- Hangs one complete side of a tracked robot (plate, motor, wheels) from the frame rail above it, and sets that track's alignment.
- Datum: y outward from the robot's middle, z down from the rail's underside, x along the robot from the bracket's middle.
- Rail: 6 mm wide, y = 62 to 68, tapped M3 at x = ±7, y = 65.
- Side plate: upright, inner face at y = 41, straight top edge at z = 23. Clearance holes for M4 at x = ±7, z = 27.5; screws enter from outside.
- Track: passes below from y = 53.5 outward, its top at z = 13.2. Over the track, the bracket and its screw heads must stay above it.
- Load: 15 N upward at a wheel whose middle is at y = 70.5 and up to 71 mm fore or aft, plus 12 N sideways at the floor, z = 70.8.
- Quantity: 4,000 a year.

Rail and plate meet at a right angle, so a 30 mm length of stock 35 × 35 × 5 angle already has the form. Sawing and milling suit 4,000 a year without a tool.

Screws in clearance holes would let the track toe in or pitch. Each seat is therefore milled 1 mm below its surroundings, and the shoulder left along its edge locates the rail's inner face or the plate's top edge over the full 30 mm.

The wall is 3 mm under the rail and 4 mm behind the plate, where it is tapped M4 for nearly six turns. With 3 mm of wall and a 3 mm screw head, 7 mm remains above the track. Bending at the rail's screw holes is 15 N × 5.5 mm + 12 N × 69 mm = 910 N mm on a 23 × 3 mm net section, about 26 MPa, so alignment matters more than strength. Each leg also has two 5.5 mm holes.

The part in OpenSCAD (millimetres):

```openscad
// Bracket. An angle along x: the leg along y has the rail's seat at z = 0, the leg along z has the side plate's seat on its inner face.
// Here y runs outward from the bracket's heel, which lies 37 mm from the robot's middle; x and z are the brief's.

$fn = 96;
eps = 0.01;

M4 = 4;
M3_CLEAR = 3.4;
PITCH = 7.9;
TEETH = 20;
TREAD_H = 3.9;
TOOTH_ANGLE = 360 / TEETH;
PITCH_R = PITCH / 2 / sin(TOOTH_ANGLE / 2);
RUN_H = PITCH_R * cos(TOOTH_ANGLE / 2);  // the pins of the straight runs, from the axles
AXLE_Z = RUN_H + TREAD_H;
FRAME_W = 136;
RAIL_Z = AXLE_Z + 42;
RAIL_T = 6;
RAIL_Y = (FRAME_W - RAIL_T) / 2;
SHEET_T = 3;
ANGLE_LEG = 35;  // the bracket's stock, an equal angle
ANGLE_T = 5;
BRACKET_L = 30;
BRACKET_W = 31;
BRACKET_WALLS = [SHEET_T, 4];  // the walls under the rail and behind the side plate
BRACKET_H = ANGLE_LEG - ANGLE_T + BRACKET_WALLS[0];
BRACKET_STEP = 1;  // the rail and the side plate each lie against a shoulder, which sets the track's toe and pitch
BRACKET_SCREW_X = 7;
BRACKET_SCREW_DROP = 27.5;
BRACKET_HOLE_X = 9;
BRACKET_HOLE_AT = 11.5;
BRACKET_HOLE_D = 5.5;
BRACKET_Y = FRAME_W / 2 - BRACKET_W;
BRACKET_HOLES = [
    for (screw = [[RAIL_Y - BRACKET_Y, M3_CLEAR], [BRACKET_SCREW_DROP, M4]])
        [[BRACKET_HOLE_X, BRACKET_HOLE_AT, BRACKET_HOLE_D], [BRACKET_SCREW_X, screw[0], screw[1]]]
];
PLATE_ABOVE = 19;
RAIL_SHOULDER = BRACKET_W - RAIL_T;  // on the bracket, from its heel
PLATE_SHOULDER = RAIL_Z - AXLE_Z - PLATE_ABOVE;  // on the bracket, from the rail's underside

module profile() {
    difference() {
        union() {
            translate([0, -BRACKET_STEP])
                square([BRACKET_W, BRACKET_STEP + BRACKET_WALLS[0]]);
            square([ANGLE_T, BRACKET_H]);
        }
        translate([RAIL_SHOULDER, -ANGLE_T])
            square([ANGLE_LEG, ANGLE_T]);
        translate([BRACKET_WALLS[1], PLATE_SHOULDER])
            square([ANGLE_T, ANGLE_LEG]);
    }
}

module leg_holes(holes) {
    linear_extrude(2 * (ANGLE_T + eps), center = true)
        for (hole = holes, side = [-1, 1])
            translate([side * hole[0], hole[1]])
                circle(d = hole[2]);
}

module bracket() {
    difference() {
        rotate([90, 0, 90])
            linear_extrude(BRACKET_L, center = true)
                profile();
        leg_holes(BRACKET_HOLES[0]);
        rotate([90, 0, 0])
            leg_holes(BRACKET_HOLES[1]);
    }
}

bracket();
```
